A weld head's two side plates, its drive and its services meet in this part. Datum: x from the electrode plane, y from the centreline, z down from the part's top.

- Plates lie on it at x = 14 and x = -14, each held by M4 screws at y = ±27.5, z = 8; 4 mm dowels at y = ±18 place the first.
- The second plate lies on it by two lugs 5 mm thick, from y = ±23 outward and down to z = 16. The handle's shell clamps them at x = -19, and must stay clear of the block.
- The body's pocket is 68.2 mm wide.
- A 22.46 mm bearing cartridge stands at x = -4, y = 0, with a 24.5 x 2 mm flange at z = 35.
- A live tube in a 7 mm sleeve passes at (-6.5, 20.5).
- Returning coolant, 5 bar, passes at (-6.5, -20.5) with M6 fittings at both ends; argon enters from below by M5 at (5, -22).
- A motor mount takes M3 screws at (-6, ±29.5), an earth lug M5 at (7, 21.3), both from below.
- A sensor lead runs down the x = 14 face at y = 12.8.
- Weld current, 100 A, returns through it. Make 150 yearly.

This one piece is structure, conductor, water passage and gas passage. Brass does all four: it conducts, stands up to the coolant, and threads well. Aluminium would be lighter, but would corrode beside brass fittings in the same water.

It is a block 68 mm wide, 35 mm high and 32.9 mm thick, milled from four sides. At 68 mm it has 0.1 mm of play each side in the body's pocket, so that the dowels alone place it. Lands cut back to x = -14 take one plate; the middle stays thick round the cartridge's 22.5 mm bore, which has a 2 mm deep recess for the flange.

The coolant hole goes straight through, so the returning water cools the block and, through the bare faces, both plates. The live tube's hole is 7.2 mm and leaves about 6 mm of brass to the cartridge's bore. The sensor lead gets a channel 3.5 mm wide and 2.5 mm deep.

The part in OpenSCAD (millimetres):

```openscad
// Butt block. Here z points up from the axis of the tube being welded: the part's top is at z = -150.

$fn = 96;
eps = 0.01;

// the two sides, as signs of x
BLUE = -1;
RED = 1;
PITCH = [[2, 0.4], [2.5, 0.45], [3, 0.5], [4, 0.7], [5, 0.8], [6, 1], [8, 1.25]];
LEAD_IN = 0.3;
CORNER = 3.5;  // inside radius of milled outlines
PIN_PRESS = -0.02;

BODY_HALF = 14;
FOOT_Z = -166;
FOOT_HALF = 44;
DOWEL = 4;
HOME_LEAD_Y = 12.8;
HOME_WAY_W = 3.5;
PIPE_X = -6.5;
PIPE_Y = 20.5;
BARB_THREAD = 6;
SLEEVE_D = 7;
DRIVE_X = -4;
BLOCK_HALF = 34;
BLOCK_TOP_Z = -150;
BLOCK_END_Z = -185;
BLOCK_BORE = 22.5;
BLOCK_X0 = -18.9;
BLOCK_SCREWS = [for (side = [1, -1]) [side * 27.5, -158]];
BLOCK_DOWELS = [for (side = [1, -1]) [side * 18, -158]];
BLOCK_DOWEL_L = 12;
GAS_AT = [5, -22];
EARTH_AT = [7, 21.3];
CARTRIDGE_FLANGE_D = 24.5;
CARTRIDGE_FLANGE_T = 2;
MOUNT_SCREWS = [for (y = [29.5, -29.5]) [-6, y]];
CAP_HALF = 23;
CAP_TOP_Z = -92;

length = BLOCK_TOP_Z - BLOCK_END_Z;

function pitch(size) = lookup(size, PITCH);

// A rectangle between limits.
module patch(u0, u1, v0, v1, radius) {
    offset(r = radius) offset(delta = -radius)
        translate([min(u0, u1), min(v0, v1)])
            square([abs(u1 - u0), abs(v1 - v0)]);
}

// Extrudes a (y, z) outline from x0 to x1.
module across(x0, x1) {
    translate([x0, 0, 0]) rotate([90, 0, 90])
        linear_extrude(height = x1 - x0) children();
}

// Places on the top and bottom faces, looking out of the block.
module on_top(at) {
    translate([at[0], at[1], BLOCK_TOP_Z]) children();
}

module on_end(at) {
    translate([at[0], at[1], BLOCK_END_Z]) rotate([180, 0, 0]) children();
}

// Places on a face that looks toward the blue or the red side.
module spots(points, side) {
    for (p = points)
        translate([side * BODY_HALF, p[0], p[1]]) rotate([0, side * 90, 0]) children();
}

module hole(d, depth) {
    translate([0, 0, -depth]) cylinder(h = depth + eps, d = d);
}

// A hole with a lead-in.
module seat(d, depth) {
    hole(d, depth);
    translate([0, 0, -LEAD_IN])
        cylinder(h = LEAD_IN + eps, r1 = d / 2, r2 = d / 2 + LEAD_IN + eps);
}

// A thread and its deeper drilling.
module threaded(size, depth, drilled) {
    hole(size, depth);
    hole(size - pitch(size), drilled);
}

// A blind thread, drilled three pitches deeper.
module tapped(size, depth) {
    threaded(size, depth, depth + 3 * pitch(size));
}

module blank() {
    r = CORNER + 0.2;
    across(BLOCK_X0, BODY_HALF) hull() {
        translate([-BLOCK_HALF, BLOCK_END_Z]) square([2 * BLOCK_HALF, 1]);
        for (side = [1, -1])
            translate([side * (BLOCK_HALF - r), BLOCK_TOP_Z - r]) circle(r);
    }
}

difference() {
    blank();

    // lands for the blue plate's lugs
    for (side = [1, -1])
        across(BLOCK_X0 - eps, -BODY_HALF)
            patch(side * (CAP_HALF - 0.2), side * FOOT_HALF, FOOT_Z - 0.2, CAP_TOP_Z, CORNER);

    // way of the home sensor's lead
    translate([BODY_HALF - 2.5, HOME_LEAD_Y - HOME_WAY_W / 2, BLOCK_END_Z - eps])
        cube([2.5 + eps, HOME_WAY_W, length + 2 * eps]);

    on_top([DRIVE_X, 0]) hole(BLOCK_BORE, length + eps);
    on_end([DRIVE_X, 0]) seat(CARTRIDGE_FLANGE_D + 0.5, CARTRIDGE_FLANGE_T);
    on_top([PIPE_X, PIPE_Y]) seat(SLEEVE_D + 0.2, length + eps);

    // the returning coolant cools the block, and so both plates
    on_top([PIPE_X, -PIPE_Y]) threaded(BARB_THREAD, 7, length / 2 + 1);
    on_end([PIPE_X, -PIPE_Y]) threaded(BARB_THREAD, 7, length / 2 + 1);

    for (place = MOUNT_SCREWS) on_end(place) tapped(3, 9);
    on_end(GAS_AT) threaded(5, 7, length + eps);
    on_end(EARTH_AT) tapped(5, 11);

    for (side = [BLUE, RED])
        spots(BLOCK_SCREWS, side) threaded(4, 11, BODY_HALF + 1);
    spots(BLOCK_DOWELS, RED) seat(DOWEL + PIN_PRESS, BLOCK_DOWEL_L / 2 + LEAD_IN);
}
```
